A gripper's piston stem, ground steel of 11.95 mm, passes from an air cylinder at 8 bar into a greased jaw guide. We need the piece that guides and seals it there, 1,500 a year. It goes into a 15 H7 hole from the cylinder side. From the cylinder's roof the hole runs 6.2 mm up to the guide's floor, which nothing may pass; round its mouth is a recess 17.6 mm wide and 0.8 mm deep for a face seal. The piston must stop on this piece 7 mm below the roof, inside a cup 22 mm wide, with up to 1,272 N. If one jaw meets the work first, the stem also presses sideways with up to 1,182 N from above.

The stem slides here under side load, so the piece is phosphor bronze. Press seat, bore and seal groove are turned in one chucking and so run true.

It is a headed bush. The 21 mm head fits the piston's cup with 0.5 mm all round, and its 7 mm height sets the piston's stop. Air and piston both push the head onto its shoulder, so they can't drive the bush out. The seat is 15.04 mm for a press fit and ends 0.1 mm below the guide's floor.

The stem's O-ring groove is 15.3 mm across. It would cut through the 15 mm seat, so it lies in the head, where 2.85 mm of wall remains. The plain bore above it is 8.9 mm long: 1,182 / (12 x 8.9) = 11 MPa on average. The load acts beyond the end, so the upper edge sees more, and wear there has to be tested.

The model, in build123d:

```python
"""Stem bush, from the face on which the piston lands, 7 mm below the cylinder's roof. Z points to the jaw guide."""

from build123d import *

EDGE = 0.3
STEM_D = 12
BUSH_SEAT_D = 15  # the H7 hole that the bush is pressed into
BUSH_HEAD_D, BUSH_HEAD_H, BUSH_L, BUSH_PRESS = 21, 7, 13.1, 0.04
BUSH_TAPER, BUSH_NOSE = 0.8, 0.25
STEM_GROOVE_D, STEM_GROOVE_W, STEM_SEAL_Z = 15.3, 2.6, 2.6


def section(plane, corners):
    with BuildSketch(plane) as sketch:
        with BuildLine():
            Polyline(*corners, close=True)
        make_face()
    return sketch.sketch


head, seat, bore, root = BUSH_HEAD_D / 2, (BUSH_SEAT_D + BUSH_PRESS) / 2, STEM_D / 2, STEM_GROOVE_D / 2
low, high = STEM_SEAL_Z - STEM_GROOVE_W / 2, STEM_SEAL_Z + STEM_GROOVE_W / 2
outline = [(bore + EDGE, 0), (head - EDGE, 0), (head, EDGE), (head, BUSH_HEAD_H), (seat, BUSH_HEAD_H), (seat, BUSH_L - BUSH_TAPER),
           (seat - BUSH_NOSE, BUSH_L), (bore + EDGE, BUSH_L), (bore, BUSH_L - EDGE), (bore, high), (root, high), (root, low), (bore, low), (bore, EDGE)]
with BuildPart() as bush:
    revolve(section(Plane.XZ, outline), Axis.Z)

result = bush.part
```
